Four of these rods clamp the aluminium motor housing of a linear actuator between two end plates, and the actuator's whole thrust, up to 23.2 kN either way, passes through that stack. Measured from the rear plate's inner face, the plate reaches 30 mm back and has a through hole threaded M12 for the rod; the housing reaches 250 mm forward, and a 32 mm flange with a 14.5 mm clear hole follows. The rod lies in a 28 mm square flute at the housing's corner and may stand out up to 12 mm behind the rear plate and 30 mm in front of the flange. The housing warms from 20 to 100 °C in use. The front nuts are tightened to 35 N m and no more. We need 288 a year.

Pull alone would be easy: 23.2 kN over four rods is 5.8 kN each. Heat decides the material. The aluminium outgrows a steel rod by about 11.5 × 10⁻⁶ × 282 × 80 = 0.26 mm, an estimated 20 to 24 kN on top of up to 18 kN from tightening. At the 9.4 mm necks (69 mm²) that is about 600 MPa, and 690 MPa with the whole pull added, so I take 42CrMo4, hardened and tempered to 32 HRC, roughly 1,000 MPa tensile. These sums take the rod to be as warm as the housing. In its open flute it runs cooler, and every 10 °C adds 12 × 10⁻⁶ × 282 × 10 = 0.034 mm, about 3 kN or 45 MPa at the necks. At 20 °C cooler they carry about 780 MPa, still under the roughly 850 MPa at which this steel yields.

The rod is turned from bright bar and zinc plated. Its 14 mm shank ends in a shoulder that seats on the rear plate, which fixes how far the rod screws in. The M12 thread behind it runs through the plate and stands out 8 mm for a jam nut. In front, the shank stops 5 mm inside the flange, so the nut and washer clamp the flange and not the shank. The front thread stands out 19 mm, enough for a washer and a lock nut. Each thread runs out into a neck. The necks' inner corners have a 0.5 mm radius, for in a sharp corner a crack could start as the housing warms and cools. At the shoulder this radius ends at 10.4 mm across, a little wider than the 10.2 mm core hole of an M12 thread, so the rear plate's hole needs its usual countersink.

The part in CadQuery (millimetres):

```python
"""Tie rod, along z from back to front. The rear plate's inner face lies at z = MOTOR_Z = 118, its outer face at YOKE_H = 88."""

import cadquery as cq

YOKE_H = 88
REAR_T = 30
MOTOR_Z = YOKE_H + REAR_T
MOTOR_L = 250
FLANGE_Z = MOTOR_Z + MOTOR_L
FLANGE_T = 32
TIE_D = 14
TIE_THREAD = 20
TIE_UNDER = 8
NECK_D, NECK_R = 9.4, 0.5                       # the radius keeps cracks from starting in the necks' inner corners
HOUSING_Z = FLANGE_Z + FLANGE_T

TIE_FROM, TIE_TO = YOKE_H - TIE_UNDER, HOUSING_Z + 19

neck = TIE_TO - TIE_THREAD - 4
rod = (
    cq.Workplane("XZ")
    .polyline([
        (0, TIE_FROM), (12 / 2, TIE_FROM),
        (12 / 2, MOTOR_Z - 3), (NECK_D / 2, MOTOR_Z - 3),
        (NECK_D / 2, MOTOR_Z), (TIE_D / 2, MOTOR_Z),
        (TIE_D / 2, neck), (NECK_D / 2, neck),
        (NECK_D / 2, neck + 3), (12 / 2, neck + 3),
        (12 / 2, TIE_TO), (0, TIE_TO),
    ])
    .close()
    .revolve(360, (0, 0, 0), (0, 1, 0))
    .edges("%CIRCLE").edges(cq.selectors.RadiusNthSelector(0)).fillet(NECK_R)
    .faces("<Z or >Z").edges().chamfer(1.2)
)

result = rod
```
